We need the upright grip of a freezer door's handle. It joins two levers that break the door's seal when the user pulls. Positions are from the grip's middle.

- The levers are 124 mm above and below the middle, each 34.6 mm high.
- Each lever has a step 15 mm deep for the grip, whose front should finish flush with the lever's.
- In the step, a 5.5 mm hole for an M5 screw lies 13.5 mm from the step's wall. The screw comes from behind through 6 mm of metal and reaches 8 mm into the grip.
- No screw may show from the front.
- There is 30 mm between the step's floor and the door for fingers.
- Opening takes up to 80 N with one hand. Design for 150 N anywhere between the levers, with less than 0.5 mm of bending.
- It is touched with gloves and wiped with 70% ethanol.
- 3,000 a year.

A straight grip with one section throughout can be sawn from extruded flat bar. It is aluminium 6063-T6, and white powder coating gives a surface that wipes clean.

The section is 27 x 15 mm. The 15 mm fills the levers' step, so the fronts are flush, and the 27 mm centres the bar on the screws. The long edges are rounded to 2 mm for the hand. Sawing leaves the edges round the two ends sharp, and they could cut a glove or a hand, so they are rounded to 1 mm before the bar is coated.

At 348 mm long, the bar runs 50 mm past each lever's centre. With 150 N midway between the levers, the stress is 150 x 248 / 4 = 9,300 N mm over 1,012 mm³, or 9 MPa. It bends about 0.1 mm.

Two blind holes in the rear face are tapped M5 to 10 mm, enough for the 8 mm of screw that enters. They are drilled 12 mm deep and leave 3 mm of metal in front, so the visible face is unbroken.

CAD program (CadQuery, mm):

```python
"""Handle bar."""

import cadquery as cq

ARM_PITCH = 248
BAR_L = 348
BAR_W = 27
BAR_T = 15


def pins(d, length):
    return (
        cq.Workplane("XZ", origin=(0, BAR_T / 2, 0))
        .pushPoints([(0, -ARM_PITCH / 2), (0, ARM_PITCH / 2)])
        .circle(d / 2)
        .extrude(length)
    )


bar = cq.Workplane("XY").box(BAR_W, BAR_T, BAR_L).edges("|Z").fillet(2)
bar = bar.faces("|Z").edges().fillet(1)  # sawn ends
bar = bar.cut(pins(5, 10))  # M5
bar = bar.cut(pins(4.2, 12))

result = bar
```
